A welding torch is set by two hand-cranked slides, alike in all parts of the guide. Design their body: 600 a year, in grinding dust.

Datum: the centre of the body, z along the travel. A brass saddle 30 mm long slides in it, with at least 70 mm of travel. Its foot runs on the plane x 3.5 and is a 60 degree dovetail, 40 wide and 6.7 high; its 27.5 mm neck leaves toward -x. On the +y flank lies a wedge-shaped gib, also 6.7 high, with a flat back, 23.5 mm from the middle, which must take up wear. End plates, 24 in x by 58 in y, close both ends with M4 screws at (-7.3, ±24) and (7.3, ±15). A clamp is pulled against the plane x 12 by M5 screws at y ±9, z 0, entered from the saddle's side. The torch tilts the saddle with up to 10 N m.

The body is milled from 6061-T6 and cut to the end plates' outline, 24 by 58 mm. A brass saddle runs well on aluminium at hand speed. A length of 110 mm less the saddle's 30 gives 80 mm of travel.

Only the -y flank is cut as a dovetail; it is the fixed guide. On the other side the room is square and reaches y 24, which leaves 0.5 mm free behind the gib; wear moves it the other way, toward the saddle. Three M4 threads at z -36, 0 and 36 take set screws that push it up against wear. The wall there is 5 mm thick.

The mouth is 28 mm wide, just over the saddle's neck, so the lips stay broad against the 10 N m. The two M5 holes are sunk 5.3 mm into the way's floor, and the saddle passes over their heads. Each end has four M4 threads, 9.5 mm deep.

The model, in CadQuery:

```python
"""Slide body."""

import math
import cadquery as cq

SLIDE_T = 24
SLIDE_W = 58
SLIDE_L = 110
MOUTH_W = 28
WAY_W = 41
WAY_H = 7
DOVETAIL = 60
GIB_T = 3
GIB_SCREWS = (-36, 0, 36)
GIB_ROOM = GIB_T + 0.5  # the gib stands on its set screws, and its slope takes up the play both ways
END_SCREWS = [(-7.3, -24), (-7.3, 24), (7.3, -15), (7.3, 15)]
ROD_CLAMP_SCREW = 9
PITCH = {3: 0.5, 4: 0.7, 5: 0.8, 6: 1, 8: 1.25, 10: 1.5, 12: 1.75}
CLEARANCE = {3: 3.4, 4: 4.5, 5: 5.5, 6: 6.6, 8: 9, 10: 11}
TAP_DRILL = {3: 2.5, 4: 3.3, 5: 4.2, 6: 5, 8: 6.8, 10: 8.5, 12: 10.2}
COUNTERBORE = {4: 7.5, 5: 9, 6: 11, 8: 14}
DRILL_POINT = 140
LEFT = (-1, 0, 0)


def tan(degrees):
    return math.tan(math.radians(degrees))


def tapped_hole(d, depth):
    r, drill_r = d / 2, TAP_DRILL[d] / 2
    drilled = depth + 3 * PITCH[d]
    return (
        cq.Workplane("XZ")
        .polyline([
            (0, 0),
            (r, 0),
            (r, -depth),
            (drill_r, -depth),
            (drill_r, -drilled),
            (0, -drilled - drill_r / tan(DRILL_POINT / 2)),
        ])
        .close()
        .revolve(360, (0, 0, 0), (0, 1, 0))
        .val()
    )


WAY_FLOOR = WAY_H / 2


def make_slide_body():
    """A dovetail way, open toward -x, with room for the gib on +y."""
    lip, room = WAY_FLOOR - (WAY_W - MOUTH_W) / 2 * tan(DOVETAIL), WAY_W / 2 + GIB_ROOM
    body = (
        cq.Workplane("XY")
        .polyline([
            (-SLIDE_T / 2, -SLIDE_W / 2),
            (SLIDE_T / 2, -SLIDE_W / 2),
            (SLIDE_T / 2, SLIDE_W / 2),
            (-SLIDE_T / 2, SLIDE_W / 2),
            (-SLIDE_T / 2, MOUTH_W / 2),
            (-WAY_FLOOR, MOUTH_W / 2),
            (-WAY_FLOOR, room),
            (WAY_FLOOR, room),
            (WAY_FLOOR, -WAY_W / 2),
            (lip, -MOUTH_W / 2),
            (-SLIDE_T / 2, -MOUTH_W / 2),
        ])
        .close()
        .extrude(SLIDE_L / 2, both=True)
    )

    end_hole = tapped_hole(4, 9.5)
    for way in (-1, 1):
        end = cq.Plane((0, 0, way * SLIDE_L / 2), (1, 0, 0), (0, 0, way))
        body = (
            body.copyWorkplane(cq.Workplane(end))
            .pushPoints(END_SCREWS)
            .cutEach(lambda loc: end_hole.moved(loc), True)
        )

    body = (
        body.copyWorkplane(cq.Workplane("ZX", origin=(0, SLIDE_W / 2, 0)))
        .pushPoints([(z, 0) for z in GIB_SCREWS])
        .hole(4, (SLIDE_W - WAY_W) / 2)
    )

    # for the rod clamp
    floor = cq.Plane((WAY_FLOOR, 0, 0), (0, 1, 0), LEFT)
    return (
        body.copyWorkplane(cq.Workplane(floor))
        .pushPoints([(s * ROD_CLAMP_SCREW, 0) for s in (-1, 1)])
        .cboreHole(CLEARANCE[5], COUNTERBORE[5], 5.3, SLIDE_T / 2)
    )


result = make_slide_body()
```
